A rope turns the wrist of a cart's arm by pulling a small sheave on a lever. The sheave must stand off the lever, or the rope rubs on it. Design the piece between them; two are needed a year.

- The lever is a flat bar 24 mm wide. The sheave's M5 screw goes into it, 85 mm from the wrist axis, and clamps everything with about 5 kN.
- The lever's tail ends 15 mm beyond the axis.
- The groove's middle is 7.5 mm outside this piece's outer face.
- With the hand straight down, the rope runs back along the lever and leans in toward it by 1 mm in 10.
- The rope is 2 mm thick and pulls on the sheave with up to 750 N, square to the screw.
- Keep at least 5 mm between rope and lever.

From sheave to tail the rope runs 100 mm along the lever and leans in by 10 mm. With no spacer it would start 7.5 mm out and hit the bar. A boss 10 mm long starts it at 17.5 mm, so about 6.5 mm is left between its surface and the lever at the tail.

The same 17.5 mm is the lever arm of the pull: 750 N x 17.5 mm = 13.1 N m, which tries to tip the boss off the bar. A wide foot resists this. With a diameter of 20 mm and a 5.1 mm bore, a 5 kN clamp keeps the joint closed up to 13.3 N m. That only just covers the peak, so the screw's torque matters. The 24 mm bar leaves little room for a larger foot.

It is a plain sleeve, turned from 6061-T6 bar with square ends.

CAD program (build123d, mm):

```python
"""Lever boss."""

from build123d import *

SPACER_BORE = 5.1
LEVER_BOSS = (20, 10)


def outline(points, plane=Plane.XY):
    with BuildSketch(plane) as sketch:
        with BuildLine():
            Polyline(points, close=True)
        make_face()
    return sketch.sketch


def turned(points):
    """The solid of revolution about z through (radius, z) points."""
    with BuildPart() as part:
        revolve(outline(points, Plane.XZ), Axis.Z)
    return part.part


def sleeve(bore, d, length):
    return turned([(bore / 2, 0), (d / 2, 0), (d / 2, length), (bore / 2, length)])


result = sleeve(SPACER_BORE, *LEVER_BOSS)
```
